A ring magnet in a small outrunner needs a return path for its flux and a shell to hold it.

The magnet is 9.48 mm outside, 8.6 mm in the bore and 2.7 mm long, with twelve poles. Measured above the motor's seat, it lies between 2.5 and 5.2 mm. Expect about 0.7 T on average over each pole's face. Above it, the rotor's cap has a spigot of 9.48 mm from 5.2 to 5.8 mm, then a flange 10.5 mm across. Both magnet and cap will be bonded in. The motor's leads pass out underneath, up to 2.1 mm high.

It spins at 41,000 rpm in room air, uncovered. Quantity: 40,000 a year.

The wall has to carry half of each pole's flux to its neighbours. A pole is 3.14 x 8.6 / 12 = 2.25 mm wide, so a 0.5 mm wall sees 0.7 x 1.13 / 0.5 = 1.6 T. That is below saturation for a soft steel; at 0.4 mm it would be 2.0 T. With a bore of 9.5 mm, the 0.5 mm wall also comes out flush with the cap's flange.

The bore leaves 0.01 mm of glue all round on magnet and spigot. The ring runs from 2.4 to 5.8 mm: it takes in the whole spigot and magnet, ends 0.1 mm below the magnet, and stays clear of the leads.

Free-cutting steel 11SMnPb30 is soft magnetically and turns cleanly. Facing, boring and turning in one chucking on a tube keep the thin wall even, which helps the balance. The ring is then blackened against rust.

CAD program (build123d, mm):

```python
"""Flux ring."""

from build123d import *

BELL_D, BELL_BORE, BELL_H = 10.5, 9.5, 2.4
CAP_FLANGE = 5.8

with BuildPart() as ring:
    with BuildSketch(Plane.XY.offset(BELL_H)):
        Circle(BELL_D / 2)
        Circle(BELL_BORE / 2, mode=Mode.SUBTRACT)
    extrude(amount=CAP_FLANGE - BELL_H)

result = ring.part
```
